Inside a wooden horse ornament, an eccentric on the crankshaft rocks the neck through this connecting rod. The eccentric's wheel is 16 mm in diameter with a throw of 2 mm, and runs in a slot 3.5 mm wide between a 21 mm flange and a larger pulley; the other end drives a 2.5 mm steel pin, 50 mm from the wheel's centre. The force is about 1 N each way at 40 cycles a minute, dry and indoors, a block below the shaft leaves a hollow of 17 mm radius round the shaft's axis, and 600 rods are needed a year.

With only 1 N to carry, a thin beech rod is enough, routed from a planed board. It is 3 mm thick, which leaves 0.5 mm of side play in the 3.5 mm slot.

The big end is a closed ring that slips over the wheel from the side before the pulley goes on, so it needs no split or screws. Its bore is 16.5 mm, 0.5 over the wheel, for free running in wood that moves. The flange still overlaps the bore, so it guides the ring. The ring is 24.5 mm across with a 4 mm wall. With the throw it sweeps a radius of 12.25 + 2 = 14.25 mm, inside the 17 mm hollow.

The bar is 6 mm wide and ends in an 8 mm eye with a 2.7 mm running hole. Radii of 3.2 mm blend the bar into both ends.

The model, in build123d:

```python
"""Neck rod."""

import cmath
import math
from collections import namedtuple
from build123d import *

CRANK = (0, 175)
EDGE_R = 1
CRANK_ANGLE = 162
LINK_W = 7
BLEND_R = 1.6
LAYER = 4.2
PAD_D, BOSS_D = 6.8, 7.5  # diameters of a low and a high spacer round a pin hole; this rod has none
LEAD_IN = 0.3
KEEPER_HEAD = (4, 0.5)
SINK_PLAY = 0.2
NECK_ARM = (47, 186)
BAR_T = 3
CROSS_FREE = 2.7
ECCENTRIC_THROW = 2
ECCENTRIC_D = 16
STRAP_PLAY = 0.5
STRAP_D = 24.5
BAR_EYE_D = 8
UP = (Align.CENTER, Align.CENTER, Align.MIN)


def pt(p):
    return p if isinstance(p, complex) else complex(*p)


ECCENTRIC_AT = pt(CRANK) + cmath.rect(ECCENTRIC_THROW, math.radians(CRANK_ANGLE))


def blended(sketch, radius=BLEND_R):
    """An outline with its inside corners rounded."""
    with BuildSketch() as outline:
        add(sketch)
        offset(amount=radius)
        offset(amount=-radius)
    return outline.sketch


Eye = namedtuple("Eye", "d spacer sink", defaults=(0, None))


def board_piece(outline, thickness, eyes=(), windows=(), rounded=True):
    """A piece cut from a planed board: rounded edges, pin holes with their spacers and lead-ins, and windows."""
    with BuildPart() as piece:
        extrude(outline, thickness, dir=(0, 0, 1))
        if rounded:
            fillet(piece.faces().filter_by(Plane.XY).edges(), EDGE_R)
        for (x, y), (d, spacer, sink) in eyes:
            if spacer:
                with Locations((x, y, thickness)):
                    Cylinder((BOSS_D if spacer > LAYER else PAD_D) / 2, spacer, align=UP)
            with Locations((x, y, thickness + spacer)):
                CounterSinkHole(d / 2, d / 2 + LEAD_IN, thickness + spacer + 1, 90)
            with Locations(Plane((x, y, 0), z_dir=(0, 0, -1))):
                if sink is None:
                    CounterSinkHole(d / 2, d / 2 + LEAD_IN, thickness / 2, 90)
                elif sink:
                    Hole((KEEPER_HEAD[0] + SINK_PLAY) / 2, sink)
        for window in windows:
            extrude(window, thickness, dir=(0, 0, 1), mode=Mode.SUBTRACT)
    return piece.part


length = abs(pt(NECK_ARM) - ECCENTRIC_AT)
with BuildSketch() as outline:
    Rectangle(length, LINK_W - 1, align=(Align.MIN, Align.CENTER))
    Circle(STRAP_D / 2)
    with Locations((length, 0)):
        Circle(BAR_EYE_D / 2)
with BuildSketch() as strap:
    Circle((ECCENTRIC_D + STRAP_PLAY) / 2)

result = board_piece(blended(outline.sketch, 2 * BLEND_R), BAR_T, [((length, 0), Eye(CROSS_FREE))], [strap.sketch], rounded=False)
```
